One end of a pool robot's collector wheel needs a pivot on the side wall of a tunnel. The other end is driven, and gives no help in holding this one.

- Datum: on the axle, straight below the wall's top edge; x into the tunnel, y aft, z up. At the axle the wall lies 0.4 mm further back.
- The wheel has a 9 mm bore and its end face stands at x = 3.5 mm. Its blades reach as far as that face and sweep a radius of 29 mm. Its owner tilts it on by hand, up to 7.5°, with the driven end aft and down.
- The only fixing is a pilot hole for a 2.9 mm screw, driven upward into the tunnel's roof at x 7.5, y 31, z 34 mm. The roof is flat there.
- A jammed wheel pushes with about 10 N in any direction across the axle.
- It runs wet at about 60 rpm in chlorinated water, without grease.
- Make 30,000 a year.

An unlubricated pivot against a plastic wheel calls for a slippery, stiff material that takes up little water, so I use acetal, injection moulded. Chlorine ages it, so its life has to be tested.

The part is a 2.5 mm plate that lies along the wall, with a stub at its lower end and a foot under the roof. One screw can't stop a plate from swinging by itself. I therefore let the plate's top edge run 45 mm along the roof. A push at the axle, 34 mm lower, is then taken by that edge and the screw together.

The stub is 8.6 mm across, which leaves 0.2 mm a side in the wheel's bore. It is straight for 3.5 mm and then tapers for 2 mm, so that a tilted wheel finds its way on. A 4 mm hole from behind keeps its wall near that of the plate and avoids a sink mark on the bearing face.

The foot is 12 mm wide and about 2.4 mm thick. Its screw hole is a slot open at the end, so the plate can settle against the wall before the screw is tightened.

CAD program (OpenSCAD, mm):

```openscad
// Small connector. The idler pivot. It lies on the tunnel's left wall and hangs on one screw; x runs from its back along the axle.

$fn = 96;
eps = 0.01;

WALL = 2.5;
DRAFT = tan(0.6);  // on ribs, bosses and bores
ROOF = 128;  // height of the tunnel's roof; this and the places below are in the robot's own frame
FLOAT_IN = [95, 93.5];
COLLECTOR_Y = -160;
COLLECTOR_Z = 94;
HUB_BORE = 9;
HANGER_SCREW = [-86, -129];

y = HANGER_SCREW[1] - COLLECTOR_Y;
z = ROOF - COLLECTOR_Z;
stub = HUB_BORE / 2 - 0.2;
screw = HANGER_SCREW[0] + FLOAT_IN[1];

function xy(p) = [p[0], p[1]];

// The outline inside anticlockwise corners [x, y, radius].
function rounded(corners) = [
    for (k = [0 : len(corners) - 1])
        let (
            n = len(corners),
            here = xy(corners[k]),
            r = corners[k][2],
            come = here - xy(corners[(k + n - 1) % n]),
            go = xy(corners[(k + 1) % n]) - here,
            turn = atan2(cross(come, go), come * go),
            start = atan2(come[1], come[0]) - 90 * sign(turn),
            middle = start + turn / 2,
            centre = here - r / cos(turn / 2) * [cos(middle), sin(middle)],
            steps = ceil($fn * abs(turn) / 360)
        )
        for (i = [0 : steps])
            let (a = start + turn * i / steps)
            centre + r * [cos(a), sin(a)]
];

// A round core pin, d across at its tip, with draft toward its root at z = 0.
module pin(d, length) {
    translate([0, 0, -eps])
        cylinder(r1 = d / 2 + DRAFT * (length + eps), r2 = d / 2, h = length + eps);
}

module plate() {
    rotate([90, 0, 90])
        linear_extrude(WALL)
            polygon(rounded([
                [-7.5, -7.5, 7.4], [7.5, -7.5, 7.4], [7.5, 17, 8],
                [y + 7, z - 7, 4], [y + 7, z, 0.5], [-7.5, z, 0.5]
            ]));
}

module axle() {
    rotate([0, 90, 0])
        rotate_extrude()
            polygon([
                [0, WALL - 1], [stub, WALL - 1], [stub, WALL],
                [stub - 0.04, WALL + 3.5], [stub - 1.2, WALL + 5.5], [0, WALL + 5.5]
            ]);
}

module hanger() {
    translate([0, y, 0])
        rotate([90, 0, 0])
            linear_extrude(12, center = true)
                polygon([
                    [1, z - 2.5], [screw + 4.5, z - 2.4], [screw + 4.5, z - 0.1],
                    [WALL, z], [1, z]
                ]);
}

module screw_slot() {
    translate([0, 0, z - 3])
        linear_extrude(3 + eps)
            hull()
                for (x = [screw, screw + 10])
                    translate([x, y]) circle(d = 3.2);
}

difference() {
    union() {
        plate();
        axle();
        hanger();
    }
    rotate([0, 90, 0]) pin(4, WALL + 3.6);
    screw_slot();
}
```
